On a six-wheeled robot, each wheel's axle is bolted through a 3 mm steel hull wall, and this upright stiffens the wall's inner face between the axle plate and the deck beam above. Measured up from the axle's centre, the 10 mm plate outside the wall ends at 198 mm, a chain guard inside ends at 130 mm, and the underside of the 40 mm wide steel beam is at 473 mm. In a skid turn the wheel can bend the wall with up to 480 N m about the fore-and-aft axis; the hull is open to damp air, and 120 uprights are needed a year.

The upright has to carry bending from a thick plate to a beam across thin sheet, so it needs depth away from the wall. A 40 × 40 × 2 mm square tube in S235 matches the beam's width and gives a flat face to weld to the wall.

Its section modulus is about 3,470 mm³. Even if it took the whole 480 N m alone, the stress would be 138 MPa, below the steel's 235 MPa, and the wall and floor share that load.

It is 333 mm long. The top meets the beam at 473 mm and the foot is at 140 mm, which clears the chain guard by 10 mm and overlaps the outside plate by 58 mm. Without that overlap the bending would cross a strip of bare 3 mm sheet. Both ends are sawn square and there are no holes, so a saw is the only machine it needs.

CAD program (FreeCAD, mm):

```python
"""Post. z = 0 is its mid-length, 306.5 above the axle's centre. DECK_Z and POST_Z are heights above the ground, where the axle's centre is at 300."""

import FreeCAD as App
import Part
from FreeCAD import Vector

SHEET = 2
TUBE, TUBE_R = 40, 4
DECK_Z = 815
UNDER_DECK = DECK_Z - SHEET
POST_Z = 440


def pad(width, height, depth, r):
    box = Part.makeBox(width, height, depth, Vector(-width / 2, -height / 2, -depth / 2))
    upright = [e for e in box.Edges if e.BoundBox.ZLength > depth / 2]
    return box.makeFillet(r, upright)


def tube(length, wall, width=TUBE, height=TUBE, r=TUBE_R):
    """Rectangular tube, centred on the XY plane."""
    outer = pad(width, height, length, r)
    inner = pad(width - 2 * wall, height - 2 * wall, length, r - wall)
    return outer.cut(inner)


post = tube(UNDER_DECK - TUBE - POST_Z, wall=SHEET)

result = post
Part.show(result)
```
